- Holds the axle on which a serving robot's wheel rocker see-saws, and ties the base's lower plate to its deck.
- Datum: centre of the post's foot; y runs outward along the axle, z up.
- Lower plate at z = 0, deck at z = 178. Each is clamped by two M6 screws at y = ±11, which reach 11 mm into the post.
- Axle: 12 mm f7, at z = 111. It passes through a second post 213 mm away, and may neither turn nor slide.
- The rocker's bush flanges face the post at y = ±20.4.
- An M6 screw with a 10 mm head stands out on the +y side at z = 149 and limits the rocker.
- The rocker's channel starts 23 mm ahead of the axle.
- Load at the axle: 260 N upward, and up to 120 N fore and aft, where the tyre's grip ends.
- Dry, indoors. 4,000 a year.

Everything this post does is a hole in a block, so I saw it from 25 x 40 mm aluminium flat bar and only drill, tap and ream it. The 40 mm width leaves 0.4 mm of play at each bush flange, and the 25 mm depth leaves 6.5 mm of metal on each side of the bore. The two loads together make 286 N, and the bearing pressure is 286 / (12 × 40) = 0.6 MPa, so aluminium is ample.

The bore is reamed to H7 in a jig that measures from the foot. That puts both posts' bores at one height, and the long axle slides through. An M5 set screw from one face locks it. The M6 threads are 15 mm deep for screws that reach 11 mm. The limit screw's hole passes between the bore and the upper threads, with 5 mm or more to the nearest of them.

The model, in build123d:

```python
"""Pivot post. It stands between a rocker's cheeks and holds the axle; +y is its outer side, with the screw whose head limits the rocker."""

from build123d import *

BOTTOM_T = 5
FLOOR_Z = 29
DECK_Z = 212
PIVOT_Z = 145
PIVOT_D = 12
PIVOT_POST_A, PIVOT_POST_B, PIVOT_PITCH = 25, 40, 22
LIMIT_R = 38
FLOOR_TOP = FLOOR_Z + BOTTOM_T
LOW = (Align.CENTER, Align.CENTER, Align.MIN)


def facing(point, way):
    """A place at the point whose z axis looks along the way."""
    return Plane(point, z_dir=way).location


POST_L = DECK_Z - FLOOR_TOP
THREAD_L = 15
DRILL_L = 20.5


def tapped(d, core, thread_l, drill_l):
    """A blind tapped hole, countersunk, from z = 0 along +z."""
    return turned((0, 0), (d / 2 + 0.3, 0), (d / 2, 0.3), (d / 2, thread_l), (core / 2, thread_l), (core / 2, drill_l - 0.3 * core), (0, drill_l))


PIVOT_H = PIVOT_Z - FLOOR_TOP
PIVOT_TAPS = ([facing((0, k * PIVOT_PITCH / 2, z), (0, 0, way)) for z, way in ((0, 1), (POST_L, -1)) for k in (-1, 1)]
              + [facing((0, PIVOT_POST_B / 2, PIVOT_H + LIMIT_R), (0, -1, 0))])


def turned(*points):
    with BuildPart() as body:
        with BuildSketch(Plane.XZ):
            Polygon(*points, align=None)
        revolve()
    return body.part


with BuildPart() as body:
    Box(PIVOT_POST_A, PIVOT_POST_B, POST_L, align=LOW)
    for place in PIVOT_TAPS:
        add(place * tapped(6, 5, THREAD_L, DRILL_L), mode=Mode.SUBTRACT)
    with Locations(facing((0, 0, PIVOT_H), (0, 1, 0))):
        Cylinder(PIVOT_D / 2, PIVOT_POST_B, mode=Mode.SUBTRACT)  # H7
    chamfer([edge for edge in body.edges().filter_by(GeomType.CIRCLE) if abs(edge.radius - PIVOT_D / 2) < 0.01], 0.5)
    with Locations(facing((0, 0, PIVOT_H), (-1, 0, 0))):
        Cylinder(2.5, PIVOT_POST_A, align=LOW, mode=Mode.SUBTRACT)  # M5 for the set screw

result = body.part
```
